Between a steel disc spring that stands still and a hardened steel plate that a hand swings through 20°, a robot tool changer needs a bearing ring, so that the spring's edge never rubs. The ring lies in the plate's 31.2 mm pocket and surrounds a fixed 27.95 mm journal, which has three keyways at 60, 180 and 300°, each 2.5 mm wide with a round floor reaching in to radius 12.25. Pocket floor and flange are 1.1 mm apart and the spring needs 0.8 mm of that, set to 0.005 mm on each unit; the spring presses with up to 395 N on a circle 30.7 mm across. With the lever locked, a 30 N m bending moment on the tool can press the spring flat and send 1,000 N through one side of the ring. It runs in molybdenum grease for about ten changes a day, and 1,000 rings are needed a year.

Bronze on hardened steel runs well in grease, and hard phosphor bronze strip is flat and springy enough to cut this thin. The height left over is 1.1 − 0.8 = 0.3 mm, so that is the thickness. Rings are laser-cut, lapped on both faces in batches and sorted into grades 0.005 mm apart; fitting the right grade sets the spring's height on each unit.

The ring is 31 mm outside, to drop into the pocket and lie under the whole spring edge, and 28.2 mm inside, to clear the journal. Its plain annulus is 130 mm², so 395 N presses with only 3 MPa on average. The 1,000 N comes while the plate is at rest: even on a tenth of the ring, 13 mm², it presses with 77 MPa, and hard phosphor bronze yields only above 400 MPa.

Three inward tabs, 2.35 mm wide with round ends, slide in the keyways. They keep the ring still while it rises with the plate, so all the turning happens between bronze and plate.

CAD program (CadQuery, mm):

```python
"""Thrust washer."""

import cadquery as cq

MOUNT_ANGLES = (60, 180, 300)
FLANGE_D = 31
JOURNAL_D = 27.95
WASHER_BORE, WASHER_T = 28.2, 0.3  # bronze thrust washer between clamp spring and plate
KEYWAY_R = 13.5
TAB_W = 2.35  # the washer's tabs keep it from turning, so that the spring's edges never rub


def keys(width):
    """The washer's tabs, which slide in the journal's keyways."""
    return (
        cq.Workplane("XY")
        .polarArray(JOURNAL_D / 2, MOUNT_ANGLES[0], 360, len(MOUNT_ANGLES))
        .slot2D(JOURNAL_D - 2 * KEYWAY_R + width, width)
        .extrude(WASHER_T)
    )


# the bore, less the tabs that stand into it
bore = cq.Workplane("XY").circle(WASHER_BORE / 2).extrude(WASHER_T).cut(keys(TAB_W))

washer = cq.Workplane("XY").circle(FLANGE_D / 2).extrude(WASHER_T).cut(bore)

result = washer
```
